Four identical rails run through a sealed tube section of an underwater vehicle. They draw its two end caps onto the tube, and the lower two carry an electronics deck.

Requirements, measured along the rail from the floor of the front seat:
- Each cap has a round seat, 11.5 mm in diameter and 2 mm deep. The seat floors are 507 mm apart when the caps touch the tube.
- An M4 screw enters each end by 8 mm. It must pull the cap hard onto the tube.
- The deck lies on the rail and is held by M3 screws at 20, 250.5 and 481 mm, each reaching 6 mm in.
- The lower pair shares 60 N from the deck in a 10 g knock. The longest unsupported length is 268 mm.
- Sleeves along the way accept a bar 8 mm square.
- The rail also connects the caps electrically.
- Dry air; 200 a year.

The sleeves settle the section, so this is 8 mm square 6061-T6 bar, sawn, faced, drilled and tapped. It stays bare, because its ends carry the bond between the caps.

The length is 506.8 mm, 0.2 mm less than the distance between the seat floors. The end screws therefore pull the caps against the tube before the rail can hold them apart.

The bar's corners measure 11.3 mm across and fit the 11.5 mm seats. A chamfer cuts them back to 8.4 mm at the face, so the end finds its seat when the far cap goes on blind.

The M4 threads are 9.2 mm deep for 8 mm of screw. Their drill points stop about 6 mm short of the nearest cross hole. The M3 holes go right through, which is simple to tap.

With 30 N spread over 268 mm, bending is 1005 Nmm. At a cross hole that gives at most 19 MPa.

CAD program (FreeCAD, mm):

```python
"""Sonar rail."""

import FreeCAD as App
import Part
from FreeCAD import Vector

JOINTS = (171, 330, 852, 1541, 1734)  # front joints of the five modules
FORWARD, SONAR, BATTERY, POWER, TAIL = range(5)
COLLAR, SPIGOT, PLATE = 15, 22, 4
CAP_END = COLLAR + SPIGOT
RAIL = 8
PLATE_BACK, RAIL_SEAT, RAIL_LEAD, RAIL_THREAD = PLATE - SPIGOT, (11.5, 2), (1.5, 4.2), 9.2  # a counterbore centres each rail's chamfered end
RAIL_START = PLATE_BACK - RAIL_SEAT[1]
RAIL_DRAW = 0.2  # the rails are short by this, so that their screws draw the caps hard onto the tube
DECK_MARGIN = 12
BLOCKS = 8
FRAME_T = 12.5
FRAME_PITCH = 73.7
FRAME_X = 896
FRAME_XS = [FRAME_X + k * FRAME_PITCH for k in range(BLOCKS + 1)]
MOUNT_X = 2098
MOTOR_L = 45
PITCH = {3: 0.5, 4: 0.7, 5: 0.8, 6: 1}


def section(outside):
    """Half section of a turned piece about X."""
    points = [(outside[0][0], 0), *outside, (outside[-1][0], 0), (outside[0][0], 0)]
    return Part.Face(Part.makePolygon([Vector(x, r, 0) for x, r in points]))


def mirrored(profile):
    return [(-x, r) for x, r in reversed(profile)]


def drill(d, depth, place, direction):
    return Part.makeCylinder(d / 2, depth, place, direction)


def tap(d, depth, place, direction):
    """Blind thread, drilled three pitches deeper."""
    return [
        drill(d, depth, place, direction),
        drill(d - PITCH[d], depth + 3 * PITCH[d], place, direction),
    ]


def module_length(module):
    return JOINTS[module + 1] - JOINTS[module]


RAIL_END = [(0, RAIL_LEAD[1]), (RAIL_LEAD[0], RAIL_LEAD[1] + RAIL_LEAD[0])]


def rail_length(module):
    return (MOUNT_X - JOINTS[TAIL] if module == TAIL else module_length(module) - CAP_END) + RAIL_SEAT[1] - RAIL_START - RAIL_DRAW


def deck_ends(module):
    """Stations of a deck's ends."""
    if module == BATTERY:
        return FRAME_XS[0] - FRAME_T / 2, FRAME_XS[-1] + FRAME_T / 2
    start = JOINTS[module] + PLATE_BACK
    if module == TAIL:  # a cable comes up in front of this deck
        return start + 30, MOUNT_X - MOTOR_L - 6
    return start + 6, JOINTS[module + 1] - CAP_END - DECK_MARGIN


def deck_screws(module):
    """Stations of the screws that hold a deck on its rails."""
    if module == BATTERY:
        return FRAME_XS
    start, end = deck_ends(module)
    gaps = round((end - start) / 200)
    return [start + DECK_MARGIN + k * (end - start - 2 * DECK_MARGIN) / gaps for k in range(gaps + 1)]


def rail(module):
    start = JOINTS[module] + RAIL_START
    length = rail_length(module)
    bar = Part.makeBox(length, RAIL, RAIL, Vector(0, -RAIL / 2, -RAIL / 2))
    profile = section(RAIL_END + [(length + x, r) for x, r in mirrored(RAIL_END)])
    bar = bar.common(profile.revolve(Vector(0, 0, 0), Vector(1, 0, 0), 360))
    holes = tap(4, RAIL_THREAD, Vector(0, 0, 0), Vector(1, 0, 0))
    holes += tap(4, RAIL_THREAD, Vector(length, 0, 0), Vector(-1, 0, 0))
    holes += [drill(3, RAIL, Vector(x - start, 0, RAIL / 2), Vector(0, 0, -1)) for x in deck_screws(module)]
    for hole in holes:
        bar = bar.cut(hole)
    return bar


def make_sonar_rail():
    return rail(SONAR)


result = make_sonar_rail()
Part.show(result)
```
